- Carries the glass over a pocket watch's dial and must come off with a case knife.
- Datum: watch axis, heights from mid-band.
- Ring neck: 46.06 mm diameter from 3.0 to 3.9 mm, then chamfered up to 4.2 mm. Ring face at 3.0 mm.
- Dial: 44.4 mm across, top at 4.7 mm; its ticks reach 39.5 mm.
- Glass: 43.4 mm, edge 0.8 mm thick, underside at 5.7 mm.
- The shut cover leaves room up to 6.6 mm at radius 22.2 mm and 6.0 mm at radius 23.6 mm. A latch spring at the crown comes in to radius 24.1 mm.
- Opposite the crown (−y), a spring tab 3 mm wide stands at radius 22.7 mm and outward, up to 4.5 mm at radius 23.6 mm.
- A setting lever, 1.6 mm wide, slides out below 4.2 mm along a line through x 18.3, y 14.4 mm, at −9.3°.
- Silver look, handled daily. 10,000 a year.

To come off with a knife and still hold, the bezel is a press fit: bored 46.00 mm for the 46.06 mm neck. It is turned from nickel silver and silver-plated, since glass seat, bore and undercut are all concentric.

The outside is 47.2 mm across, which leaves the latch spring at least 0.5 mm. Below 3.6 mm it tapers in to 46.6 mm, and that gap takes the knife. A shelf 0.75 mm thick carries the glass at 5.7 mm and clears the dial by 0.25 mm. Its 42 mm opening shows all the ticks. The seat is 43.5 mm wide and open at the top, so the glass drops in and is cemented.

Two notches are milled through the skirt: 3.8 mm wide up to 4.7 mm for the spring tab, and 2 mm wide up to 4.3 mm for the setting lever. The shelf above them stays whole and holds the ring together.

The part in FreeCAD (millimetres):

```python
"""Bezel."""

import FreeCAD as App
import Part
from FreeCAD import Vector
from math import acos, atan2, cos, degrees, dist, radians, sin, sqrt


def polar(radius, angle, centre=(0, 0)):
    return centre[0] + radius * cos(radians(angle)), centre[1] + radius * sin(radians(angle))


def heading(a, b):
    return degrees(atan2(b[1] - a[1], b[0] - a[0]))


def meeting(a, from_a, b, from_b):
    """The point at these distances from a and b, left of the line from a to b."""
    spread = acos((from_a**2 + dist(a, b) ** 2 - from_b**2) / (2 * from_a * dist(a, b)))
    return polar(from_a, heading(a, b) + degrees(spread), a)


SEAM = 3
SHOULDER_R = 23
GLASS_R = 21.75
GLASS_Z = 5.7
GLASS_T = 0.6
SIGHT_R = 21
BEZEL_R = 23.6
BEZEL_OUT = [(22.2, GLASS_Z + GLASS_T), (BEZEL_R, 4.8, 2), (BEZEL_R, 3.6), (23.3, SEAM)]  # undercut for the case knife
BEZEL_UNDER = [(SHOULDER_R, SEAM), (SHOULDER_R, 4.3), (22.5, 4.95), (SIGHT_R, 4.95)]
BEZEL_SEAT = [(SIGHT_R, GLASS_Z), (GLASS_R, GLASS_Z), (GLASS_R, GLASS_Z + GLASS_T)]
NOTCH_W = 3.8
NOTCH_TOP = 4.7
STRONG = 0.4  # module of the winding teeth, which bear a hand's full twist on the crown
CROWN_WHEEL = (30, 0, STRONG)
IDLER = (20, 0, STRONG)
CANNON = (9, 0.3, STRONG)
MINUTE_WHEEL = (24, -0.3, STRONG)


def apart(a, b):
    return a[2] * ((a[0] + b[0]) / 2 + a[1] + b[1])


ROCKER_AT, MINUTE_AT, ARM = (0, 13.8), polar(apart(CANNON, MINUTE_WHEEL), 20), apart(CROWN_WHEEL, IDLER)
SWING = 11  # wound backward, the winding wheel skips at 5 degrees; the setting wheel meets the minute wheel only past 6
SET_ARM = heading(ROCKER_AT, meeting(ROCKER_AT, ARM, MINUTE_AT, apart(IDLER, MINUTE_WHEEL))) + SWING
SLIDE_Y = 3.55
SLIDE_END = 20
WAY_L, WAY_W, WAY_Z, WAY_H = 8, 2, 3.3, 1

points = [Vector(p[0], 0, p[1]) for p in BEZEL_OUT + BEZEL_UNDER + BEZEL_SEAT]
start, end = points[:2]
radius = BEZEL_OUT[1][2]
chord = end - start
sag = radius - sqrt(radius**2 - (chord.Length / 2) ** 2)
outward = Vector(-chord.z, 0, chord.x).normalize()
arc = Part.Arc(start, (start + end) * 0.5 + outward * sag, end).toShape()
outline = Part.Wire([arc] + Part.makePolygon(points[1:] + [start]).Edges)
bezel = Part.Face(outline).revolve(Vector(0, 0, 0), Vector(0, 0, 1), 360)

slide_way = Part.makeBox(
    WAY_L, WAY_W, WAY_Z + WAY_H - SEAM, Vector(SLIDE_END - 2 - WAY_L / 2, SLIDE_Y - WAY_W / 2, 0)
)
slide_way = slide_way.rotated(Vector(0, 0, 0), Vector(0, 0, 1), SET_ARM).translated(Vector(*ROCKER_AT, SEAM))

# room for the lift spring's tab
notch = Part.makeBox(NOTCH_W, WAY_L, NOTCH_TOP - SEAM, Vector(-NOTCH_W / 2, -SHOULDER_R - WAY_L / 2, SEAM))

result = bezel.cut(slide_way).cut(notch)
Part.show(result)
```
